- Backbone of an indoor quadcopter: joins its assemblies, cools its electronics. 3,000 a year.
- Datum (mm): between the rotors, z 0 at ground, nose −y.
- Arms: underside z 48.5; 4.3 locating holes at (±22.6,±8.8) with M2.5; M2.5 at (±22.6,±3). Cover: z 54; M2.5 at (±10.2,−59.6), (±13.1,71.4).
- Main board (30 wide) underside z 47, tray top z 31.8: M2 at (±9,−50), (±9,59.2).
- Power board top z 39.5: M2 at (±9.5,±18.5). Plug between boards: 11.4×4 at (0,19).
- Guard top z 41.5: M2 at (±7,−73), (±13.1,71.4). Bumpers x ±16.5: M2 at y −59.6, −73.6, z 47.
- Grommet openings: 7.6×3.6 at (±20.9,±15.8), turned 44°; nose 11.6 wide above z 49.6.
- Propeller tips: radius 50.8 about (±66,±52.5), z 35–38.
- Loads: 4.3 N up per rotor, 50 N knocks, battery 35 N down, 85 sideways.
- Heat: modules of 6 W and 2 W, 26×21, underside z 44, y −34.5, 38. Also the motor controllers' transistors on the power board, through two thermal strips, 51×4.5, against z 41.5 at y ±9.

Two modules put 8 W into this part, the motor controllers' transistors add their heat from below, and most neighbours screw to it, so it has to conduct heat and hold threads. Die-cast A380 does both in one piece; at 3,000 a year the die costs less than milling a deep tub each time.

The tub's walls thicken from about 1.3 mm at the rim to 1.9 mm at the floor, which is 1.5 mm thick. The floor's top lies at z 43, which leaves 1 mm under the modules for a thermal pad. Two rows of eight fins hang from the floor to z 31.8, level with the tray. Where they come near the rotors, their ends are cut back to radius 54, about 3 mm from the tips.

Wings carry the arms. Four collars, 4.2 mm across, enter the arms' 4.3 mm holes, so the collars locate and the screws only clamp. Pockets lighten the metal under these seats.

Fins and outer walls have 1.5° of draft, the tub's inside 2°. The lead slots, the plug's opening and the front notch are cast. Screw holes are drilled and tapped afterwards.

CAD program (FreeCAD, mm):

```python
"""Chassis."""

import math
import FreeCAD as App
import Part
from FreeCAD import Vector

SIDES = (1, -1)
CAST_DRAFT = 1.5
ROTOR_X, ROTOR_Y = 66, 52.5
FLOOR_Z = 41.5
RIM_Z = 54
KEEL_Z = 31.8
TUB_X, NECK_X, TUB_FRONT, NECK_Y, TUB_REAR = 17.5, 16.5, -78, -56, 76
TUB_WALL, TUB_FLOOR = 1.6, 1.5
FIN_FIRST, FIN_PITCH, FIN_COUNT, FIN_ROOT, FIN_GAP_R = 27, 4.6, 8, 1.7, 54
FIN_LAST = FIN_FIRST + (FIN_COUNT - 1) * FIN_PITCH
BAY = [(16.8, -24.6), (28.6, -13.2), (28.6, 13.2), (16.8, 24.6)]
WING_X, WING_Y, WING_SCREW, WING_RIB = 26.4, 12.4, (22.6, 8.8), (1.1, 3.2)
ROOT_SCREW_Y, COLLAR_D, COLLAR_H = 3, 4.2, 1.6
COVER_SCREWS = [(10.2, -59.6), (13.1, 71.4)]
BOARD_POSTS = [(9, -50), (9, 59.2)]
POWER_POSTS, POWER_POST_TOP = [(9.5, -18.5), (9.5, 18.5)], 45.2
GUARD_SCREWS = [(7, -73), COVER_SCREWS[1]]
CHEEK_SCREWS = [(-59.6, 47), (-73.6, 47)]
LEAD_SLOT = (20.9, 15.8)
LEAD_SLOT_HALF = (3.8, 1.8)
LEAD_SLOT_R = 1.7
LEAD_ANGLE = 44
STACK_Y = 19
STACK = (5.7, 2)
NOTCH_X = 5.8
NOTCH_Z = 49.6
ARM_T = 3.5
ROOT_Z = 52
TRAY_X = 16.8
BOARD_T = 1.2
MAIN_Z = 47
POWER_Z = 38.3
UP = Vector(0, 0, 1)
DOWN = Vector(0, 0, -1)
TAP_DRILL = {1.6: 1.25, 2: 1.6, 2.5: 2.05}


def slope(degrees):
    return math.tan(math.radians(degrees))


def both(half):
    """A symmetric outline from its +x half."""
    return [*half, *((-c[0], *c[1:]) for c in reversed(half))]


def pairs(places):
    return [(s * x, y) for x, y in places for s in SIDES]


def rect(u0, u1, v0, v1, r=0):
    return [(u0, v0, r), (u1, v0, r), (u1, v1, r), (u0, v1, r)]


def centred(half, r, by=0):
    return rect(-half[0] - by, half[0] + by, -half[1] - by, half[1] + by, r)


def grown(corners, by):
    """The outline moved outward by so much, its rounded corners staying concentric."""
    points = [Vector(c[0], c[1], 0) for c in corners]
    way = math.copysign(1, sum(a.cross(b).z for a, b in zip(points, points[1:] + points[:1])))
    out = []
    for k, (p, c) in enumerate(zip(points, corners)):
        following = points[(k + 1) % len(points)]
        m = (p - points[k - 1]).normalize().cross(Vector(0, 0, way))
        n = (following - p).normalize().cross(Vector(0, 0, way))
        q = p + (m + n) * (by / (1 + m.dot(n)))
        turn = math.copysign(1, way * m.cross(n).z)
        out.append((q.x, q.y, *(r and r + by * turn for r in c[2:])))
    return out


def sketch(corners, z=0):
    """A wire from corners (x, y) or (x, y, radius)."""
    points, turns = [Vector(c[0], c[1], z) for c in corners], []
    for k, (p, c) in enumerate(zip(points, corners)):
        r = c[2] if len(c) > 2 else 0
        if not r:
            turns.append((p,))
            continue
        a = (points[k - 1] - p).normalize()
        b = (points[(k + 1) % len(points)] - p).normalize()
        half = a.getAngle(b) / 2
        middle = p + (a + b).normalize() * (r / math.sin(half) - r)
        turns.append((p + a * (r / math.tan(half)), middle, p + b * (r / math.tan(half))))
    edges = []
    for turn, following in zip(turns, turns[1:] + turns[:1]):
        if len(turn) == 3:
            edges.append(Part.Arc(*turn).toShape())
        if (following[0] - turn[-1]).Length > 1e-6:
            edges.append(Part.LineSegment(turn[-1], following[0]).toShape())
    return Part.Wire(edges)


def prism(corners, start, end, draft=0):
    """Extrudes the outline from start to end, narrowing by the draft."""
    narrowed = grown(corners, -abs(end - start) * slope(draft))
    return Part.makeLoft([sketch(corners, start), sketch(narrowed, end)], True, True)


def post(x, y, d, start, end, draft):
    length = abs(end - start)
    return Part.makeCone(d / 2, d / 2 - length * slope(draft), length, Vector(x, y, start), Vector(0, 0, end - start))


def tapped(at, along, size, thread, through=0):
    """A tapped hole: blind, or drilled through so much metal."""
    r, depth = TAP_DRILL[size] / 2, through or thread + 1
    thread_bore = Part.makeCylinder(size / 2, thread + 1, at - along, along)
    drill = Part.makeCylinder(r, depth, at, along)
    tip = Part.makeCone(r, 0, r * slope(31), at + along * depth, along)
    return thread_bore.multiFuse([drill, tip])


TUB = both([(NECK_X, TUB_FRONT, 2), (NECK_X, NECK_Y), (TUB_X, NECK_Y + 1.5), (TUB_X, TUB_REAR, 2)])
WING_SCREWS = pairs([(WING_SCREW[0], s * WING_SCREW[1]) for s in SIDES])
ROOT_SCREWS = pairs([(WING_SCREW[0], s * ROOT_SCREW_Y) for s in SIDES])
CHASSIS_HOLES = [
    *(tapped(Vector(x, y, RIM_Z), DOWN, 2.5, 3.6) for x, y in pairs(COVER_SCREWS)),
    *(tapped(Vector(x, y, ROOT_Z - ARM_T + COLLAR_H), DOWN, 2.5, 6, through=ROOT_Z - ARM_T + COLLAR_H - FLOOR_Z) for x, y in WING_SCREWS),
    *(tapped(Vector(x, y, ROOT_Z - ARM_T), DOWN, 2.5, 5.2, through=ROOT_Z - ARM_T - FLOOR_Z) for x, y in ROOT_SCREWS),
    *(tapped(Vector(x, y, MAIN_Z), DOWN, 2, 4.5) for x, y in pairs(BOARD_POSTS)),
    *(tapped(Vector(x, y, KEEL_Z), UP, 2, 5) for x, y in pairs(BOARD_POSTS)),
    *(tapped(Vector(x, y, POWER_Z + BOARD_T), UP, 2, 3.5, through=POWER_POST_TOP - POWER_Z - BOARD_T) for x, y in pairs(POWER_POSTS)),
    *(tapped(Vector(x, y, FLOOR_Z), UP, 2, 4.2) for x, y in pairs(GUARD_SCREWS)),
    *(tapped(Vector(s * NECK_X, y, z), Vector(-s, 0, 0), 2, 4.2) for y, z in CHEEK_SCREWS for s in SIDES)]


def lead_slot(sx, sy):
    """Where a motor's leads pass the chassis' floor."""
    slot = prism(centred(LEAD_SLOT_HALF, LEAD_SLOT_R), 0, TUB_FLOOR, CAST_DRAFT)
    slot = slot.rotated(Vector(0, 0, 0), UP, 90 - 90 * sy - sx * sy * LEAD_ANGLE)
    return slot.translated(Vector(sx * LEAD_SLOT[0], sy * LEAD_SLOT[1], FLOOR_Z))


def seat_pocket(s):
    """Lightens the chassis under an arm's seat"""
    return prism(rect(s * 16.9, s * 20.1, -6.4, 6.4, 1.2), FLOOR_Z, 46.5, 4)


machined = True

floor = FLOOR_Z + TUB_FLOOR
# The neck's inner corners open into slender cones toward the rim
chassis = prism([(*c[:2], 0.01) if c[1] == NECK_Y else c for c in TUB], FLOOR_Z, RIM_Z, CAST_DRAFT)
wings = [prism(both([(x, y, 1) for x, y in BAY]), FLOOR_Z, floor, CAST_DRAFT)]
for s in SIDES:
    wings.append(prism(rect(s * 12, s * WING_X, -WING_Y, WING_Y, 3), FLOOR_Z, ROOT_Z - ARM_T, CAST_DRAFT))
    for y in (-WING_SCREW[1], 0, WING_SCREW[1]):
        wings.append(prism(rect(s * (WING_X - 2), s * (WING_X + WING_RIB[0]), y - WING_RIB[1] / 2, y + WING_RIB[1] / 2, 0.8), FLOOR_Z, ROOT_Z - ARM_T, CAST_DRAFT))
# Collars that locate the arms
for x, y in WING_SCREWS:
    wings.append(Part.makeCone(COLLAR_D / 2, COLLAR_D / 2 - 0.04, COLLAR_H - 0.3, Vector(x, y, ROOT_Z - ARM_T)))
    wings.append(Part.makeCone(COLLAR_D / 2 - 0.04, COLLAR_D / 2 - 0.3, 0.3, Vector(x, y, ROOT_Z - ARM_T + COLLAR_H - 0.3)))
chassis = chassis.multiFuse(wings)

pockets = [prism([(*c[:2], 1.2) if len(c) > 2 else c for c in grown(TUB, -TUB_WALL)], RIM_Z, floor, 2)]
details = []
for s in SIDES:
    pockets.append(seat_pocket(s))
    # Bosses along the walls
    (x, y), (rear_x, rear_y) = COVER_SCREWS
    details.append(prism([(s * (x - 3), y - 2.9, 2.8), (s * 15.9, y - 2.9), (s * 15.9, y + 2.9), (s * (x - 3), y + 2.9, 2.8)], floor - 0.5, RIM_Z, 2))
    details.append(prism([(s * (rear_x - 3), rear_y - 3, 2.8), (s * 16.8, rear_y - 3), (s * 16.8, TUB_REAR - 0.8), (s * (rear_x - 3), TUB_REAR - 0.8)], floor - 0.5, RIM_Z, 2))
    x, y = GUARD_SCREWS[0]
    details.append(prism([(s * (x - 2.6), y + 2.4, 2.4), (s * 15.9, y + 2.4), (s * 15.9, TUB_FRONT + 0.8), (s * (x - 2.6), TUB_FRONT + 0.8)], floor - 0.5, 49.5, 2))
    # Fins, cut back round the propeller discs, on a central web
    for k in range(FIN_COUNT):
        y = FIN_FIRST + k * FIN_PITCH
        x = min(ROTOR_X - math.sqrt(FIN_GAP_R ** 2 - (y - ROTOR_Y) ** 2), TRAY_X - 0.3)
        details.append(prism(rect(-x, x, s * y - FIN_ROOT / 2, s * y + FIN_ROOT / 2), FLOOR_Z, KEEL_Z, CAST_DRAFT))
    details.append(prism(rect(-1.1, 1.1, s * FIN_FIRST, s * FIN_LAST), FLOOR_Z, KEEL_Z, CAST_DRAFT))
    for sy in SIDES:
        pockets.append(lead_slot(s, sy))
for x, y in pairs(BOARD_POSTS):
    details.append(post(x, y, 5, floor - 0.5, MAIN_Z, 2))
    details.append(post(x, y, 5.2, FLOOR_Z, KEEL_Z, CAST_DRAFT))
    details.append(prism(rect(x - 1.9, x + 1.9, y - FIN_PITCH, min(y + FIN_PITCH, FIN_LAST)), FLOOR_Z, KEEL_Z, CAST_DRAFT))
for x, y in pairs(POWER_POSTS):
    details.append(post(x, y, 5, floor - 0.5, POWER_POST_TOP, 3))
    details.append(post(x, y, 4.8, FLOOR_Z, POWER_Z + BOARD_T, 3))
chassis = chassis.cut(pockets).multiFuse(details)

# Ways for the boards' stacking plug and for the leads to the nose
plug_way = prism([(x, STACK_Y + y, r) for x, y, r in centred(STACK, 1, 0.6)], floor + 0.2, FLOOR_Z - 0.2, 3)
notch = prism(both([(NOTCH_X, NOTCH_Z, 0.8), (NOTCH_X + 0.3, RIM_Z + 1)]), -TUB_FRONT - 2.6, -TUB_FRONT + 1)
notch = notch.rotated(Vector(0, 0, 0), Vector(1, 0, 0), 90)
chassis = chassis.cut([plug_way, notch])
if machined:
    chassis = chassis.cut(CHASSIS_HOLES)

result = chassis.removeSplitter()
Part.show(result)
```
